- Holds a vibrating mist disc and keeps the water behind it from getting round its edge.
- Disc: 16 mm across, 0.7 mm thick, driven at about 108 kHz. It must be held softly, and only by its outer 2 mm.
- Datum: the disc's front face.
- Behind: a flat seat 2.3 mm back, inside a wall of 19.3 mm bore.
- Ahead: a clamp presses on a flat ring 1.6 mm forward, between radii 5.9 and 8.2 mm.
- Two leads are soldered to the disc's front at radius 7.4 mm, side by side. They leave to the lower right, 50° below level.
- Fresh water on one side, mist on the other.
- One per toy: 200,000 a year.

Anything hard against the disc would damp it, so one silicone ring wraps its edge in a U and alone holds it. Two separate O-rings would leave the rim free to strike the wall.

The ring is 19 mm outside and 12 mm inside, so its lips cover just the outer 2 mm. Seat and clamp leave 1.6 mm on each side of the disc. I make each lip 1.9 mm thick, which squeezes it by a sixth and centres the disc between them. The outer edges are bevelled, which gives the squeezed silicone somewhere to go.

The solder joints would lift the front lip. A 3 mm wide pocket, from radius 6.9 mm outward, takes them and lets the leads out downward. Inside it, 0.9 mm of lip still runs unbroken round the disc.

The model, in FreeCAD:

```python
"""Disc seal.

z runs forward, and the disc's front face lies at z = -9.2. x points to the toy's right and y down, so the leads' angle counts below level.
"""

import FreeCAD as App
import Part
from FreeCAD import Vector

DISC_FACE = -9.2
DISC_D = 16
DISC_T = 0.7
SEAL_D = 19
SEAL_LIP = 1.9
LEAD_ANGLE = 50
DISC_RIM = 2  # the seal grips only so much of the disc


def turned(profile):
    """A profile of (radius, height) revolved about the z axis."""
    points = [Vector(r, 0, h) for r, h in profile]
    face = Part.Face(Part.makePolygon(points + points[:1]))
    return face.revolve(Vector(0, 0, 0), Vector(0, 0, 1), 360)


def ray(angle, start, end, width, bottom, top):
    """A bar that points away from the z axis."""
    bar = Part.makeBox(end - start, width, top - bottom, Vector(start, -width / 2, bottom))
    return bar.rotated(Vector(0, 0, 0), Vector(0, 0, 1), angle)


back, lip, r = DISC_FACE - DISC_T, DISC_D / 2 - DISC_RIM, SEAL_D / 2
low, high = back - SEAL_LIP, DISC_FACE + SEAL_LIP
# each lip is squeezed by a sixth
seal = turned([
    (lip, low), (r - 1.5, low), (r, low + 0.8), (r, high - 0.8), (r - 1.5, high), (lip, high),
    (lip, DISC_FACE), (DISC_D / 2, DISC_FACE), (DISC_D / 2, back), (lip, back),
])
seal = seal.cut(ray(LEAD_ANGLE, lip + 0.9, SEAL_D, 3, DISC_FACE, high + 1))

result = seal
Part.show(result)
```
